- Keeps a conveyor's idler roller in place along its fixed shaft: it fills the gap between a bearing and the side plate.
- Datum: outer face of the bearing's inner ring. The side plate's inner face is 19 mm away.
- Shaft: 12 mm in diameter, not turning.
- Bearing: 6001; its inner ring is 17.1 mm across at the face. Nothing may touch the seal or the outer ring.
- Side plate: 2.5 mm steel, with an open slot 12.5 mm wide in which the shaft slides for belt tension.
- A knock on the side plate can press on it with 200 N.
- One at each end of the shaft, 2,000 a year.

A plain ring does this, turned and parted off from free-cutting steel bar and blackened.

Its outside diameter has two limits. It must be larger than the 12.5 mm slot, or it would slip in, and smaller than the 17.1 mm inner ring, or it would rub on the seal. I choose 15 mm, which overlaps the slot by 1.25 mm above and below. Those two strips have about 14 mm² together, so a 200 N knock presses on them with 14 MPa, harmless for steel.

The bore is 12.1 mm, to slide on by hand. The length is 18.8 mm, 0.2 mm less than the gap, so the side plates can be bolted up without loading the bearings sideways.

CAD program (build123d, mm):

```python
"""Shaft sleeve."""

from build123d import *

WEB_X = 150
SLEEVE_D = 15
BEARING_X = 123
BEARING_W = 8


def turned(*profile):
    """A body of revolution about Z through (radius, z) corners."""
    with BuildPart() as body:
        with BuildSketch(Plane.XZ):
            with BuildLine():
                Polyline(*profile, close=True)
            make_face()
        revolve(axis=Axis.Z)
    return body.part


SLEEVE_PLAY, SLEEVE_BORE = 0.2, 12.1
SLEEVE_L = WEB_X - BEARING_X - BEARING_W - SLEEVE_PLAY
bore = SLEEVE_BORE
outside = SLEEVE_D
length = SLEEVE_L

result = turned((bore / 2, 0), (outside / 2, 0), (outside / 2, length), (bore / 2, length))
```
